The handle of a pool robot turns on two pivots, and each pivot can be shifted along a slot by 42 mm either way. This piece guides a pivot in its slot.

Datum: the outer face of the slot's rim, outward positive.
- Slot: 16 mm high and 116 mm long at its back, each 0.2 mm more at the rim, 9 mm deep.
- A locking catch comes in from behind. Two horns leave 16.1 mm free between them along the slot at its back and 16.3 mm at the rim, and its teeth reach -6.5.
- Pivot sleeve: 10 mm outside, from -6.5 outward, right through the piece.
- Lock ring: 32 mm outside, 15.25 mm bore. It turns with the handle and has to sit at +1.3.
- The handle's tongue begins at +5.

Lifting puts 100 N on the pivot, square to the slot, at about +8, where the handle bears on the sleeve. A spring presses ring and piece inward with 17 to 24 N. It must slide by hand, wet and gritty, without grease. 20,000 a year.

Sliding wet without grease calls for acetal, moulded in one piece with three steps.

The body in the slot is 15.6 mm square at the rim and narrows inward as the slot does, which leaves 0.6 mm in height and 0.7 mm between the horns. It is 6.2 mm deep and stops 0.3 mm short of the catch's teeth. Between its 4 mm corner radii a flat of 7.6 × 6.2 mm takes the lifting load. The handle pulls 8 mm outside the rim, so it also tips the body. If the catch takes no share and the body bears on the outer third of one flat and the inner third of the other, 4.1 mm apart, the outer one takes 100 × 13.2 / 4.1 = 320 N. On 7.6 × 2.1 mm that makes 20 MPa, well below the 60 MPa or so at which acetal yields. The catch is locked then, so nothing has to slide under this load.

The spring would push the body through the slot, so two lips reach 4.4 mm past it, above and below, and bear on the rim. They are 1.3 mm thick and so also set the lock ring's place.

The ring turns on a 15 mm journal that ends at +4.8, just short of the tongue. About 2.4 mm of wall remain round the 10.25 mm bore. The mould parts in the lips. The bore is narrowest there and opens both ways, so two short pins form it and the sleeve starts easily.

CAD program (CadQuery, mm):

```python
"""Slider. Runs in the slot with its lips on the rim, and carries the pivot's sleeve and the lock ring."""

import math
import cadquery as cq

FINE_DRAFT = 0.6  # ribs, bosses and bores
SLOT_W = 16
RIM_X = 206
SLOT_BACK = 197
LOCK_DEEP = 2.5
RING_X = 207.3
TONGUE_X = 211
JOURNAL_D = 15
PIVOT_SLEEVE_D = 10
PIVOT_SLEEVE_X = SLOT_BACK + LOCK_DEEP
PX = (1, 0, 0)
PY = (0, 1, 0)
PZ = (0, 0, 1)
NZ = (0, 0, -1)


def tan(degrees):
    return math.tan(math.radians(degrees))


def rod(at, way, d, long, draft):
    """A boss, pin or hole that starts at a point and narrows by its draft."""
    cone = cq.Solid.makeCone(d / 2, d / 2 - long * tan(draft), long, cq.Vector(*at), cq.Vector(*way))
    return cq.Workplane(obj=cone)


def pad(at, way, along, long, wide, high, r, draft=FINE_DRAFT):
    """A drafted rib, pad or pocket on a rectangle whose length lies along the given direction."""
    outline = cq.Sketch().rect(long, wide).vertices().fillet(r)
    return cq.Workplane(cq.Plane(at, along, way)).placeSketch(outline).extrude(high, taper=draft)


wide = SLOT_W - 0.4
slider = (
    pad((0, 0, 0), PZ, PY, SLOT_W + 9, wide, RING_X - RIM_X, 4)
    .union(pad((0, 0, 0), NZ, PX, wide, wide, RIM_X - PIVOT_SLEEVE_X - 0.3, 4))
    .union(rod((0, 0, 0), PZ, JOURNAL_D, TONGUE_X - RIM_X - 0.2, FINE_DRAFT))
)
for way in (PZ, NZ):
    slider = slider.cut(rod((0, 0, 0.6), way, PIVOT_SLEEVE_D + 0.25, 8, -FINE_DRAFT))

result = slider
```
